In a two-hinge latch handle, this spring-loaded piece holds the lever flush on the head. With the handle folded, a few newtons at the lever's tip should release it; once the head lifts, it must not give way. Measure along the handle from the head's hinge pin, with heights toward the user positive. It slides in a cast tunnel 8.2 × 6.8 with 2 mm corners, spanning −3.7 to 3.1, from 11.5 to the open end at 20.2, toward which it widens by 1° a side; a 3.7 bore at −0.9 leads on toward the hinge. A 5.3 mm spring in the tunnel pushes outward with 16 N. The lever has a 45° V starting at 20.8, deepest at 22.6 and height 1.4. The lever's 2.5 mm pin crosses at 9, height 1.3, and can retain the part. On the hub, a round of radius 5.2 about the hinge pin has a 2.8 window at −1.4, open only when folded. A hard pull puts 227 N through it, 450 N at worst. Wet, 20,000 a year.

Small, hard, wet and awkward to machine: I make it in stainless 420 by metal injection moulding, hardened and passivated, parted along its middle.

The tooth has 45° flanks, so lifting the lever pushes the bolt back against 16 N. Its tip overlaps the lever's edge by 1.3, and the bolt can retreat 1.4.

A 3.5 rod runs inside the spring to a 2.4 tail. Folded, the tail enters the 2.8 window. Lifted, it faces the hub's round with 0.2 of room, far less than the overlap, so the lever stays locked. The tail's end is hollowed to radius 5.4 about the hinge pin, to keep that gap at every lift angle. At 227 N the tail carries 227/4.5 = 50 MPa.

A notch in the rod, 4.05 long, passes under the lever's pin. It allows 1.4 inward and 0.15 outward, so the pin keeps the bolt in without another fastener.

The part in CadQuery (millimetres):

```python
"""Bolt.

Drawn with -Y along the handle and Z away from the user; the head's hinge pin lies at Y 0, Z -4.5.
"""

import math

import cadquery as cq

DRAFT = 1
EDGE_R = 0.8
BREAK = 0.3
LEVER_PIN_D = 2.5
RUN = 0.1
LEVER_W = 24
HEAD_PIN_Z, LEVER_PIN_Y, LEVER_PIN_Z = -4.5, -9, -5.8
TUNNEL_W, TUNNEL_FRONT, TUNNEL_BACK, TUNNEL_R, TUNNEL_END = 8.2, -7.6, -0.8, 2, -11.5
BOLT_Z = -3.6
BOLT_D = 3.5
BOLT_SEAT = -18
TAIL_Z = -3.1
TAIL_D = 2.4
TAIL_L = 1.9
TAIL_END = -5.4
TOOTH_TIP, TOOTH_Z, TOOTH_H, BOLT_OUT, BOLT_IN = -22.1, -5.4, 1.8, 0.15, 1.4  # flanks of 45 degrees; travel each way


def tunnel_section(play):
    return (
        cq.Sketch()
        .rect(TUNNEL_W - 2 * play, TUNNEL_BACK - TUNNEL_FRONT - 2 * play)
        .vertices()
        .fillet(TUNNEL_R - play)
    )


def bolt_tunnel(play=0):
    """The head's tunnel, smaller by play all round; it widens toward its open end."""
    length = 2 * LEVER_W
    spread = length * math.tan(math.radians(DRAFT))
    return (
        cq.Workplane("XZ", origin=(0, TUNNEL_END, (TUNNEL_FRONT + TUNNEL_BACK) / 2))
        .placeSketch(
            tunnel_section(play),
            tunnel_section(play - spread).moved(cq.Location((0, 0, length))),
        )
        .loft()
    )


# Its tooth holds the lever on the head. It can give way only while the handle is folded and its tail faces the hub's window
root, front, floor = TOOTH_TIP + TOOTH_H, TOOTH_Z - BREAK, LEVER_PIN_Z + LEVER_PIN_D / 2 + RUN


def tooth_profile(inset):
    """(y, z) corners of the tooth and its root, with every side moved in by inset."""
    k = inset * math.tan(math.radians(22.5))  # shift along a side that meets a flank
    return [
        (TOOTH_TIP + inset, TOOTH_Z - k),
        (TOOTH_TIP + inset, front + k),
        (root + k, front - TOOTH_H + inset),
        (BOLT_SEAT - inset, front - TOOTH_H + inset),
        (BOLT_SEAT - inset, -inset),
        (root + inset, -inset),
        (root + inset, TOOTH_Z + TOOTH_H - k),
    ]


bolt = (
    cq.Workplane("YZ")
    .polyline(tooth_profile(0))
    .close()
    .workplane(offset=TUNNEL_W / 2)
    .polyline(tooth_profile(TUNNEL_W / 2 * math.tan(math.radians(DRAFT / 2))))
    .close()
    .loft()
    .mirror("YZ", union=True)
    .intersect(bolt_tunnel(2 * RUN))
)
shaft = (
    cq.Workplane("ZX", origin=(0, root, BOLT_Z))
    .circle(BOLT_D / 2)
    .extrude(TAIL_END - TAIL_L - root)
)
bolt = bolt.union(shaft)

# The tail's end is hollow about the head's hinge pin, to bear on the hub's round
tail = (
    cq.Workplane("ZX", origin=(0, TAIL_END - TAIL_L, TAIL_Z))
    .circle(TAIL_D / 2)
    .extrude(2 * TAIL_L)
)
hollow = (
    cq.Workplane("YZ", origin=(0, 0, HEAD_PIN_Z))
    .circle(-TAIL_END)
    .extrude(LEVER_W, both=True)
)
bolt = bolt.union(tail).cut(hollow)

# The lever's pin lies in a notch and limits the travel
notch = (
    cq.Workplane("XY")
    .box(2 * BOLT_D, LEVER_PIN_D + BOLT_OUT + BOLT_IN, 2 * LEVER_PIN_D)
    .edges("|X")
    .fillet(EDGE_R)
    .translate((0, LEVER_PIN_Y + (BOLT_OUT - BOLT_IN) / 2, floor - LEVER_PIN_D))
)
bolt = bolt.cut(notch)

result = bolt
```
